- Two equal cams on one shaft charge a breaker's closing springs through a lever.
- Datum: shaft axis, y to the rear, z up. The shaft turns from +y towards +z.
- Lever pivot: y −28, z 46. Its roller is 16 mm in diameter and 5.5 wide, on a 46 mm arm, and rests at y −21, z 0.5.
- In 325 degrees the lever must swing 31 degrees; it can go to 32.5.
- There a hook stops a 5 mm pin, pressed into one cam 22 mm from the axis, at 197 degrees from +y. The springs must push the pin into the hook. When it lets go, the lever must return at once.
- Shaft seat 17.8 mm, beside a 22 mm collar. 5 mm of width is free.
- Load: 1 kN on each roller. 6,000 a year.

The hand or motor should feel no jerks, so the cam lifts the lever at a steady rate from 10 to 315 degrees, from a radius of 13 mm to about 38. The effort still more than doubles on the way: as the springs are compressed, the load on each roller grows from about 0.4 to 1 kN.

It lifts about 0.9 degrees too far (1.3 in the program, before the smooth curve rounds off the crest), then falls back by 325. On that short fall the springs drive the shaft forward, so the pin always runs into the hook and moves on when released. Beyond it the flank drops straight back to the base, and the lever is free.

The plate fills the 5 mm available. Along the flank, roller pressure is highest at the crest, where it curves at a radius of only about 13.5 mm: 0.418 x √(1000 x 210,000/5 x (1/8 + 1/13.5)) = about 1200 MPa, far too much for soft steel. Hence 16MnCr5, laser-cut and case-hardened. But the corner where the flank ends, at 328 degrees, is drawn sharp, and the roller crosses it under nearly full load at each closing: the corner would chip and dent the roller. It must be rounded to 1 mm. That gives 0.418 x √(1000 x 210,000/5 x (1/8 + 1/1)) = about 2900 MPa, and hardened steel takes about 4000 before it dents.

The 18 mm bore slips on the seat, and the cam is welded there. The bore, 2 mm round it and the shaft's seat are masked from carburising, as a hardened skin would crack at the weld. The pin's hole is ground 0.03 mm under size. Both cams have it, so there is only one part.

CAD program (OpenSCAD, mm):

```openscad
// Charging cam. An even rise, then a fall steep enough for the springs to carry the cam's pin into the hook, and on when that lets go.
// Drawn about the shaft's axis, as it stands before charging. DRIVE_PIVOT and CHARGE, the shaft's axis, are [y, z] from the breaker's own datum.

$fn = 96;

ZERO = [0, 0];
PIN_GRIP = 0.03;
DRIVE_PIVOT = [22, 176];
DRIVE_SWING = 31;
CHARGE = [50, 130];
CHARGED = 325;
CAM_BASE = 13;
ROLLER_R = 8;
CAM_CREST = 315;  // degrees of the shaft
CAM_FALL = 1.3;   // degrees of the drive lever
THICKNESS = 5;
SPAN_STEPS = 12;  // facets between two points of the flank

function polar(centre, radius, angle) = centre + radius * [cos(angle), sin(angle)];

function bearing(start, end) = atan2(end[1] - start[1], end[0] - start[0]);

function turned(point, centre, angle) =
    polar(centre, norm(point - centre), bearing(centre, point) + angle);

// Where two links from a and b meet; hand 1 is to the left of the line from a to b.
function knee(a, length_a, b, length_b, hand) =
    let (span = norm(b - a))
    polar(a, length_a, bearing(a, b)
        + hand * acos((pow(length_a, 2) + pow(span, 2) - pow(length_b, 2)) / (2 * length_a * span)));

CAM_ROLLER = knee(DRIVE_PIVOT, 46, CHARGE, CAM_BASE + ROLLER_R, -1);
HOOK_PIN_CHARGED = polar(CHARGE, 22, 197);
HOOK_PIN = turned(HOOK_PIN_CHARGED, CHARGE, -CHARGED);

function roller(turn) =
    let (lift = (DRIVE_SWING + CAM_FALL) * min(max(turn - 10, 0) / (CAM_CREST - 10), 1)
            - CAM_FALL * max(turn - CAM_CREST, 0) / (CHARGED - CAM_CREST))
    turned(turned(CAM_ROLLER, DRIVE_PIVOT, -lift) - CHARGE, ZERO, -turn);

turns = concat([-33, -20, -10, 0], [for (turn = [10:10:320]) turn], [CHARGED, CHARGED + 3]);
flank = [for (turn = turns)
    polar(roller(turn), ROLLER_R, bearing(roller(turn - 3), roller(turn + 3)) - 90)];

// A smooth cubic spline through the flank's points, with the chords' lengths as its parameter.
last = len(flank) - 1;
chords = [for (i = [0:last - 1]) norm(flank[i + 1] - flank[i])];
secants = [for (i = [0:last - 1]) (flank[i + 1] - flank[i]) / chords[i]];

function along(i) = i == 0 ? 0 : along(i - 1) + chords[i - 1];

// Slope at an end, of the cubic through the four points there; way is 1 from the first point, -1 from the last.
function end_slope(end, way) =
    let (
        u = [for (j = [1:3]) along(end + way * j) - along(end)],
        s = [for (j = [1:3]) (flank[end + way * j] - flank[end]) / u[j - 1]]
    )
    s[0] * u[1] * u[2] / ((u[1] - u[0]) * (u[2] - u[0]))
    + s[1] * u[0] * u[2] / ((u[0] - u[1]) * (u[2] - u[1]))
    + s[2] * u[0] * u[1] / ((u[0] - u[2]) * (u[1] - u[2]));

first_slope = end_slope(0, 1);
last_slope = end_slope(last, -1);

// Each slope as [p, q], where slope(i) = p - q * slope(i + 1), for an even curvature across the points.
function sweep(i) =
    i == 0 ? [first_slope, 0] :
    let (
        before = sweep(i - 1),
        a = 1 / chords[i - 1],
        c = 1 / chords[i],
        pivot = 2 * (a + c) - a * before[1]
    )
    [(3 * (a * secants[i - 1] + c * secants[i]) - a * before[0]) / pivot, c / pivot];

function slope(i) =
    i == 0 ? first_slope :
    i == last ? last_slope :
    let (s = sweep(i)) s[0] - s[1] * slope(i + 1);

slopes = [for (i = [0:last]) slope(i)];

function on_span(i, t) =
    (1 + 2 * t) * pow(1 - t, 2) * flank[i]
    + t * pow(1 - t, 2) * chords[i] * slopes[i]
    + t * t * (3 - 2 * t) * flank[i + 1]
    + t * t * (t - 1) * chords[i] * slopes[i + 1];

outline = concat(
    [for (i = [0:last - 1], k = [0:SPAN_STEPS - 1]) on_span(i, k / SPAN_STEPS)],
    [flank[last]]
);

module cam() {
    rotate([90, 0, 90])
        linear_extrude(height = THICKNESS, center = true)
            difference() {
                polygon(outline);
                circle(d = 18);
                translate(HOOK_PIN - CHARGE)
                    circle(d = 5 - PIN_GRIP);
            }
}

cam();
```
